- Fixed core of a swivel that hangs a lifting gripper under a balancer; everything below it turns endlessly.
- Datum: top face of the mounting flange, heights downward. Flange: 31 mm bore, 10 thick, four M4 threads on a 41 mm circle. Room above it: 56 mm diameter.
- 6005 bearing at 12 to 24. Housing bore of 25.3 mm at 27 to 49, with an air port at 37.
- 51105 thrust bearing at 49 to 60, on a 20 mm bore support ring at 60 to 64.
- 6204 bearing at 64 to 78, tab washer MB4 to 79, nut KM4 (M20 x 1) to 85.
- Air at 6 bar enters from above by an M6 fitting. Twelve leads run down the middle from an M10 x 0.75 socket to a slip ring, whose 8.3 mm rubber sleeve grips the lower end.
- Load: 870 N down, 57 N m of tilt.
- 20 a year.

The bearings set the diameters: 25 mm above, 20 mm below, with a shoulder at 60 mm for the support ring. C45 bar is turned, so seats and seal grooves come out in line from one set-up, and then nickel-plated.

An 8 mm bore takes the leads, so the air needs its own way: a 4.2 mm drilling beside the bore, 8.4 mm off centre. A 3 mm cross hole joins it to a 4 mm wide groove between two O-ring grooves of 22.7 mm root. In the 25.3 mm bore that leaves 1.3 mm for a 1.5 mm ring.

Tilt governs. At the upper seal groove, 40 mm above the lower bearing, 57 / 0.053 x 0.040 = 43 N m acts on about 1,040 mm³, or 41 MPa. The 50 mm head, 15 mm thick, holds the cross drilling from the air fitting. A 4.2 mm keyway at the lower end stops the tab washer from turning.

CAD program (CadQuery, mm):

```python
"""Spindle. Here z runs upward, and the top face of the mounting flange lies at z = 149."""

import cadquery as cq

HOUSING_TOP = 137
THRUST_H = 11
THRUST_TOP = 100
LOWER_BORE = 20
SPINDLE_D, SPINDLE_END, SPINDLE_BORE = 25, 63, 8
SEAL_ROOT = 22.7
SEAL_W = 2
SEAL_Z = (106, 118)
GALLERY_Z = 112
AIR_R, AIR_D, INLET_R = 8.4, 4.2, 17  # air drilling in the spindle
TAB_W = 4
TAB_R = 8.5
KEYWAY_L = 11
COLLAR_D, CAP_D, CAP_H, CAP_PCD = 31, 50, 15, 41  # spindle's shoulder and head
HOST_T = 10
HOST_Z = HOUSING_TOP + 2
UP = (0, 0, 1)
DOWN = (0, 0, -1)
RIGHT = (1, 0, 0)
LEFT = (-1, 0, 0)
COARSE = {4: 0.7, 5: 0.8, 6: 1}
CLEAR = {4: 4.5}


def at(spot, along):
    return cq.Plane(origin=spot, xDir=RIGHT if along == DOWN else UP, normal=along)


def bore(d, depth, spot, along):
    """A flat-ended cutter that starts 0.5 outside the surface."""
    return cq.Workplane(at(spot, along)).workplane(offset=-0.5).circle(d / 2).extrude(depth + 0.5)


def drill(d, depth, spot, along):
    """A cutter with a drill point beyond its full depth."""
    point = cq.Solid.makeCone(d / 2, 0, 0.3 * d, cq.Vector(0, 0, depth))
    return bore(d, depth, spot, along).union(cq.Workplane(obj=point.moved(at(spot, along).location)))


def tap(d, depth, spot, along, pitch):
    """A blind tapped hole, with its core drilled three pitches deeper."""
    core = round(d - pitch, 1)
    return drill(core, depth + 3 * pitch, spot, along).union(bore(d, depth, spot, along))


CAP_Z = HOST_Z + HOST_T
INLET_Z, CAP_TOP = CAP_Z + 6, CAP_Z + CAP_H
SPINDLE_GROOVES = [(SEAL_Z[0], SEAL_W), (GALLERY_Z, 4), (SEAL_Z[1], SEAL_W)]
SPINDLE_OUTSIDE = [
    (LOWER_BORE / 2 - 0.7, SPINDLE_END),
    (LOWER_BORE / 2, SPINDLE_END + 0.7),
    (LOWER_BORE / 2, THRUST_TOP - THRUST_H),
    (SPINDLE_D / 2 - 0.5, THRUST_TOP - THRUST_H),
    (SPINDLE_D / 2, THRUST_TOP - THRUST_H + 0.5),
    (SPINDLE_D / 2, HOUSING_TOP),
    (COLLAR_D / 2 - 0.52, HOUSING_TOP),
    (COLLAR_D / 2 - 0.02, HOUSING_TOP + 0.5),
    (COLLAR_D / 2 - 0.02, CAP_Z),
    (CAP_D / 2, CAP_Z),
    (CAP_D / 2, CAP_TOP - 0.5),
    (CAP_D / 2 - 0.5, CAP_TOP),
]

spindle = (
    cq.Workplane("XZ")
    .polyline([(SPINDLE_BORE / 2, SPINDLE_END), *SPINDLE_OUTSIDE, (SPINDLE_BORE / 2, CAP_TOP)])
    .close()
    .revolve(360, (0, 0, 0), (0, 1, 0))
)

# seal grooves and air gallery
for z, width in SPINDLE_GROOVES:
    spindle = spindle.cut(
        cq.Workplane("XY", origin=(0, 0, z - width / 2))
        .circle(COLLAR_D / 2)
        .circle(SEAL_ROOT / 2)
        .extrude(width)
    )

# keyway, open at the lower end
spindle = spindle.cut(
    cq.Workplane("YZ", origin=(TAB_R - 0.3, 0, SPINDLE_END))
    .slot2D(2 * KEYWAY_L, TAB_W + 0.2, 90)
    .extrude(SPINDLE_D / 2)
)

# air drilling, its threaded mouth and the outlet into the gallery
air_top = (AIR_R, 0, CAP_TOP)
spindle = (
    spindle.cut(drill(AIR_D, CAP_TOP - GALLERY_Z + 1, air_top, DOWN))
    .cut(bore(5, 6.5, air_top, DOWN))
    .cut(drill(3, 2.5, (SEAL_ROOT / 2, 0, GALLERY_Z), LEFT))
)

# cross drilling with its threaded mouth, and the air inlet
cross_mouth = (CAP_D / 2, 0, INLET_Z)
spindle = (
    spindle.cut(drill(3.3, CAP_D / 2 - AIR_R - 0.5, cross_mouth, LEFT))
    .cut(bore(4, 5.5, cross_mouth, LEFT))
    .cut(tap(6, 6.5, (INLET_R, 0, CAP_TOP), DOWN, COARSE[6]))
)

# cap screws
spindle = (
    spindle.copyWorkplane(cq.Workplane("XY", origin=(0, 0, CAP_TOP)))
    .polarArray(CAP_PCD / 2, 45, 360, 4)
    .hole(CLEAR[4], CAP_H)
)

# threaded socket
spindle = spindle.cut(tap(10, 5.5, (0, 0, CAP_TOP), DOWN, 0.75))

result = spindle
```
